- Job: weight low in a robot cart, so that a stretched arm doesn't tip it. Two identical plates lie on each other and must add at least 19 kg.
- Datum: the arm's vertical axis; x forward, y sideways.
- Stack: between the chassis plate below and the frame's floor plate above, 30 mm apart.
- Four M8 frame bolts pass at x −239.5 and −135.5, y ±80.
- The end of another M8 bolt comes 2 mm down from above at x −187.5, y 0.
- A plastic base cover is held down on the upper plate by four M5 screws at x −200 and −20, y ±108. There is no access from below.
- A 16 mm drain hose passes upright at x 34, y −42.
- Room under the cover: x −365 to 65, y ±145.
- Indoors, damp floors. 400 a year.

The job is mass in 30 mm of height, so I use mild steel, 15 mm thick, laser-cut and zinc-plated against the damp. At 360 × 250 mm one plate weighs 360 × 250 × 15 × 7.85 × 10⁻⁶ = 10.6 kg before its holes, so two give about 21 kg.

I centre it at x −160. Its front edge then lies at x 20 and clears the hose by 6 mm.

The frame bolts get 9 mm holes. The cover's four screws go into M5 threads cut through the plate, because nobody can hold a nut underneath. A 16 mm hole gives the middle bolt's end free room.

Only the upper plate needs the threads and only it meets the bolt's end, but both plates have every hole, so there is one part number and no wrong order. Corners are rounded to 15 mm.

The model, in CadQuery:

```python
"""Ballast plate."""

import cadquery as cq

BALLAST_T = 15
POST_X = (-300, -75)
FRAME_MID = sum(POST_X) / 2
BALLAST_X, BALLAST = -160, (360, 250)
CLEAR = {2: 2.4, 2.5: 2.9, 3: 3.4, 4: 4.5, 5: 5.5, 6: 6.6, 8: 9}

FRAME_BOLTS = [(FRAME_MID + dx, side * 80) for dx in (-52, 52) for side in (-1, 1)]
COVER_SCREWS = [(x, side * 108) for x in (-200, -20) for side in (-1, 1)]

result = (
    cq.Workplane("XY")
    .center(BALLAST_X, 0)
    .box(*BALLAST, BALLAST_T, centered=(True, True, False))
    .edges("|Z")
    .fillet(15)
    .faces(">Z")
    .workplane(origin=(0, 0, 0))
    .pushPoints(FRAME_BOLTS)
    .hole(CLEAR[8])
    .faces(">Z")
    .workplane(origin=(0, 0, 0))
    .pushPoints(COVER_SCREWS)
    .hole(5)
    .faces(">Z")
    .workplane(origin=(0, 0, 0))
    .pushPoints([(FRAME_MID, 0)])
    .hole(16)
)
```
